Three lithium cells keep a robot's position memory alive. They sit behind a removable cover in the side of its base, and should come out with that cover so that they can be changed at a bench or beside the arm.

Datum: the middle of the window, y up.
- Base: window 64 × 104 mm high; round it a flat recess 86 × 122 mm; four M4 threads at x ±36, y ±53 mm. A foam seal lies between.
- Cell holder: 58 × 40 mm, its foot 2 mm thick, with two holes for M3 screws 20 mm apart. The cells in it are 50.3 mm long, upright.
- Circuit board: 58 × 32 mm, with two holes for M3 screws 49 mm apart; it needs air behind it for solder joints.
- Both must pass through the window. Together they weigh under 0.1 kg.
- Dusty hall, occasional knocks.
- Needed: 1,500 a year.

Everything hangs on one flat plate, so I laser cut it from DC01 and paint it. At 84 × 120 mm it leaves 1 mm all round in the recess and laps the window by 8 to 10 mm for the seal.

The thickness follows from the holder. Its two M3 screws go into threads in the plate itself, at x ±10, y −25, and 3 mm gives six turns. That needs no nuts on the outside.

Cells and board share the window's height. The cells reach from y −50 to about 0, inside the window's edge at −52. The board takes y 17 to 49 above them. Its two 4.2 mm holes, at x ±24.5, y 33, take pressed-in standoffs. With 8 mm standoffs flush outside, the board stands 5 mm off the plate. Four 4.5 mm holes fit the base's threads.

CAD program (build123d, mm):

```python
"""Battery cover."""

import math
from collections import namedtuple
from build123d import *

CLEARANCE = {3: 3.4, 4: 4.5, 5: 5.5, 6: 6.6, 8: 9}
BoltCircle = namedtuple("BoltCircle", "pcd count m start", defaults=[0])
Motor = namedtuple("Motor", "watts torque brake amps side length rotor pilot bolts shaft shaft_length plug wire grams")
LARGE_FLANGE = BoltCircle(90, 4, 5, 45)
MOTOR = dict(
    J1=Motor(750, 2.4, 3.2, 4.7, 80, 125, 44, 70, LARGE_FLANGE, 14, 35, "Mega-Fit 2x2", "AWG16", (3000, 800)),
    J2=Motor(900, 3.6, 4, 5.7, 110, 92, 74, 70, LARGE_FLANGE, 14, 26, "Mega-Fit 2x2", "AWG16", (2400, 1150)),
    J3=Motor(400, 1.3, 1.9, 2.6, 60, 108, 36, 50, BoltCircle(70, 4, 4, 45), 10, 22, "Mini-Fit 2x2", "AWG20", (1400, 400)),
    J4=Motor(100, 0.32, 0.48, 0.9, 40, 84, 24, 30, BoltCircle(46, 4, 3, 45), 8, 22, "Micro-Fit 2x2", "AWG24", (560, 140)),
)
MOTOR["J5"] = MOTOR["J6"] = MOTOR["J4"]
PLATE = dict(J1=5, J3=4, J4=3, J5=3, J6=3)
TENSION = 2  # each way, in the slots of the motor plates


def polar(radius, angle, centre=(0, 0)):
    return centre[0] + radius * math.cos(math.radians(angle)), centre[1] + radius * math.sin(math.radians(angle))


def ring(bolts, centre=(0, 0)):
    return [polar(bolts.pcd / 2, bolts.start + 360 * k / bolts.count, centre) for k in range(bolts.count)]


def grid(us, vs):
    return [(u, v) for u in us for v in vs]


def oblong(u0, u1, v0, v1, r):
    return [(u0 + r, v0 + r, r), (u1 - r, v0 + r, r), (u1 - r, v1 - r, r), (u0 + r, v1 - r, r)]


def disc(d, centre=(0, 0)):
    return [(*centre, d / 2)]


def grown(circles, by):
    return [(u, v, r + by) for u, v, r in circles]


def shifted(items, du, dv=0):
    return [(u + du, v + dv, *rest) for u, v, *rest in items]


J1_PLATE_SCREWS = grid((-28, 22), (-48, 48))  # from the motor's axis
BASE_BRACKET = (48, 54)  # the cable bracket on the motor plate
FLOOR_OPENING = [(-138, -53, 12), (0, 0, 88), (-138, 53, 12)]
FLOOR_LAP = 11
FLOOR_PLATE = 3
FLOOR_SCREWS = [(-155.5, -40), (-155.5, 40), *(polar(93.5, angle) for angle in (-95, -35, 35, 95))]
REAR_COVER = oblong(-72, 72, 14, 176, 8)
REAR_SCREWS = grid((-65, 65), (24, 168))
BATTERY_COVER = oblong(-168, -84, 26, 146, 8)
BATTERY_SCREWS = grid((-162, -90), (33, 139))
PANEL = 3
LID = oblong(-50, 50, -47, 47, 36)
LID_SCREWS = grid((-42, 42), (-24, 24))
LID_SHEET = 2
LIFTING_AT, LIFTING_PITCH, BLANK_SHEET = (-4, 246), 68, 1.5  # each lifting bracket takes two M8 x 25
LIFTING_HOLES = shifted(grid((-LIFTING_PITCH / 2, LIFTING_PITCH / 2), (0,)), *LIFTING_AT)
J3_PLATE_SCREWS = grid((40, 53), (-21, 5))
BEARING = dict(J2=(100, 116, 8), J3=(70, 90, 10), J5=(30, 42, 7), shaft=(8, 16, 5), cross=(8, 22, 7))
JOURNAL = dict(J2=(90, 118, BoltCircle(109, 6, 4)), J3=(61, 88, BoltCircle(79, 6, 4)), J5=(14, 51, BoltCircle(44, 3, 3)))
JOURNAL_PILOT = dict(J2=101, J3=71, J5=36)
RETAINER_SHEET = 1.5
RETAINER = {joint: BoltCircle(BEARING[joint][1] + 10, count, 3, 45) for joint, count in dict(J2=6, J3=6, J5=4).items()}
SMALL_PLATE = oblong(-21, 21, -31.5, 31.5, 6)
SMALL_PLATE_SCREWS = grid((-10, 10), (-26, 26))
HATCH = [(-36, -25, 6), (26, -15, 16), (26, 15, 16), (-36, 25, 6)]
HATCH_SCREWS = [(-37, -26), (-37, 26), (26, -24), (26, 24)]
BELT_HATCH = oblong(-28, 28, -39, 39, 6)
BELT_HATCH_SCREWS = grid((-24, 24), (-30, 30))
HATCH_SHEET = 2
BRACKET_HOLES = grid((0,), (-5, 5))
ROOT_PLATE = oblong(-37, 37, -31, 31, 4)
ROOT_SCREWS = grid((-22, 22), (-25, 25))
ROOT_SHEET = 1
CARTRIDGE_D = 22
CARTRIDGE_FLANGE = 42
CARTRIDGE_BOLTS = BoltCircle(34, 2, 3, 90)
SHIM = 0.5  # under the flange that carries each mitre gear; picked from 0.3 to 0.7 for 0.05 to 0.1 of backlash
SIGNAL_SOCKET = (24, 126)
SOCKET_SCREWS = grid((-16, 16), (-16, 16))
SOCKET_SHELL = 34
UNIONS = [(6, 46), (6, 72)]
UNION_THREAD = 14
POWER_SOCKET = (-34, 95)
POWER_WINDOW = oblong(-17.5, 17.5, -43, 43, 2)
POWER_SCREWS = grid((-16, 16), (-51.5, 51.5))
EARTH_STUD = (-5, 155)
STANDOFF = (4.2, 8)
BATTERY_BOARD_AT = (0, 33)
BATTERY_BOARD_HOLES = [(-24.5, 0), (24.5, 0)]
RELAY_BOARD_AT = (-8, 0)
RELAY_BOARD_HOLES = [(-17.5, 0), (17.5, 0)]
HOLDER_AT = (0, -25)
HOLDER_SCREWS = grid((-10, 10), (0,))


def tangents(circles):
    """For each circle of an outline: where the outline meets it, a point on the arc, and where it leaves."""
    ways = []
    for (u0, v0, r0), (u1, v1, r1) in zip(circles, circles[1:] + circles[:1]):
        ways.append(math.degrees(math.atan2(v1 - v0, u1 - u0) - math.acos((r0 - r1) / math.hypot(u1 - u0, v1 - v0))))
    arcs = []
    for (u, v, r), come, go in zip(circles, ways[-1:] + ways, ways):
        turn = (go - come) % 360 if r > 0 else -((come - go) % 360)
        arcs.append([polar(r, come + turn * share, (u, v)) for share in (0, 0.5, 1)])
    return arcs


def outline(circles):
    if len(circles) == 1:
        return Face(Wire.make_circle(circles[0][2], Plane(origin=(*circles[0][:2], 0))))
    arcs = tangents(circles)
    return Face(Wire([edge for arc, after in zip(arcs, arcs[1:] + arcs[:1]) for edge in (Edge.make_three_point_arc(*arc), Edge.make_line(arc[2], after[0]))]))


ROLL_PLATE_SCREWS = SMALL_PLATE_SCREWS[:2]  # hexagon heads, just inside the belt hatch
Sheet = namedtuple("Sheet", "thickness circles holes slots threads windows", defaults=[(), (), ()])  # holes: (d, points); slots: (width, points); threads: (m, points)


def middle_of(circles):
    return tuple(sum(c[k] for c in circles) / len(circles) for k in (0, 1))


def motor_plate(joint, circles, screws, m, threads=()):
    motor = MOTOR[joint]
    return Sheet(PLATE[joint], circles, [(motor.pilot + 0.2, [(0, 0)]), (CLEARANCE[motor.bolts.m], ring(motor.bolts))], [(CLEARANCE[m], screws)], threads)


def flat_ring(thickness, outside, inside, bolts):
    return Sheet(thickness, disc(outside), [(inside, [(0, 0)]), (CLEARANCE[bolts.m], ring(bolts))])


BATTERY_MIDDLE = middle_of(BATTERY_COVER)
SHEETS = {
    "floor plate": Sheet(FLOOR_PLATE, grown(FLOOR_OPENING, FLOOR_LAP), [(CLEARANCE[4], FLOOR_SCREWS)]),
    "connector cover": Sheet(PANEL, REAR_COVER, [(CLEARANCE[4], REAR_SCREWS), (SOCKET_SHELL + 0.5, [SIGNAL_SOCKET]), (UNION_THREAD + 0.5, UNIONS), (4, [EARTH_STUD])],
                             threads=[(3, shifted(SOCKET_SCREWS, *SIGNAL_SOCKET)), (4, shifted(POWER_SCREWS, *POWER_SOCKET))], windows=[shifted(POWER_WINDOW, *POWER_SOCKET)]),
    "battery cover": Sheet(PANEL, shifted(BATTERY_COVER, *(-c for c in BATTERY_MIDDLE)), [(CLEARANCE[4], shifted(BATTERY_SCREWS, *(-c for c in BATTERY_MIDDLE))),
                           (STANDOFF[0], shifted(BATTERY_BOARD_HOLES, *BATTERY_BOARD_AT))], threads=[(3, shifted(HOLDER_SCREWS, *HOLDER_AT))]),
    "turret lid": Sheet(LID_SHEET, LID, [(CLEARANCE[4], LID_SCREWS)]),
    "elbow hatch": Sheet(HATCH_SHEET, HATCH, [(CLEARANCE[3], HATCH_SCREWS)]),
    "belt hatch": Sheet(HATCH_SHEET, BELT_HATCH, [(CLEARANCE[3], BELT_HATCH_SCREWS)]),
    "forearm hatch": Sheet(HATCH_SHEET, HATCH, [(CLEARANCE[3], HATCH_SCREWS), (STANDOFF[0], shifted(RELAY_BOARD_HOLES, *RELAY_BOARD_AT))]),
    "root plate": Sheet(ROOT_SHEET, ROOT_PLATE, [(CLEARANCE[3], ROOT_SCREWS)]),
    "blanking plate": Sheet(BLANK_SHEET, [(-LIFTING_PITCH / 2, 0, 8), (-20, -7, -6), (20, -7, -6), (LIFTING_PITCH / 2, 0, 8), (24, 14, 3), (-24, 14, 3)],
                            [(CLEARANCE[8], shifted(LIFTING_HOLES, *(-c for c in LIFTING_AT)))]),
    "waist motor plate": motor_plate("J1", [(-35, -50, 6), (35, -50, 6), (BASE_BRACKET[0] + 4, 42, 4), (BASE_BRACKET[0] + 4, 62, 4), (-35, 50, 6)],
                                     J1_PLATE_SCREWS, 5, [(3, shifted(BRACKET_HOLES, *BASE_BRACKET))]),
    "elbow motor plate": motor_plate("J3", [(-25, -26, 6), (23, -26, 6), (33, -31, -4), (56, -21, 6), (56, 26, 6), (-25, 26, 6)], J3_PLATE_SCREWS, 4),
    "small motor plate": motor_plate("J5", SMALL_PLATE, SMALL_PLATE_SCREWS, 4),
    "roll motor plate": motor_plate("J4", SMALL_PLATE, ROLL_PLATE_SCREWS, 4),
    **{f"{name} bearing retainer": flat_ring(RETAINER_SHEET, RETAINER[joint].pcd + 8, BEARING[joint][1] - 5, RETAINER[joint])
       for joint, name in dict(J2="shoulder", J3="elbow", J5="wrist").items()},
    "journal shim": flat_ring(SHIM, JOURNAL["J5"][1], JOURNAL_PILOT["J5"] + 0.5, JOURNAL["J5"][2]),
    "pinion shim": flat_ring(SHIM, CARTRIDGE_FLANGE, CARTRIDGE_D + 0.5, CARTRIDGE_BOLTS),
}


def flat_of(name):
    """What the laser cuts."""
    sheet = SHEETS[name]
    with BuildSketch(mode=Mode.PRIVATE) as flat:
        add(outline(sheet.circles))
        for d, points in sheet.holes:
            with Locations(*points):
                Circle(d / 2, mode=Mode.SUBTRACT)
        for width, points in sheet.slots:
            with Locations(*points):
                SlotCenterToCenter(2 * TENSION, width, mode=Mode.SUBTRACT)
        for window in sheet.windows:
            add(outline(window), mode=Mode.SUBTRACT)
    return flat.face()


name = "battery cover"

with BuildPart() as plate:
    extrude(flat_of(name), SHEETS[name].thickness)
    for m, points in SHEETS[name].threads:
        with Locations(*points):
            Hole(m / 2)

result = plate.part
```
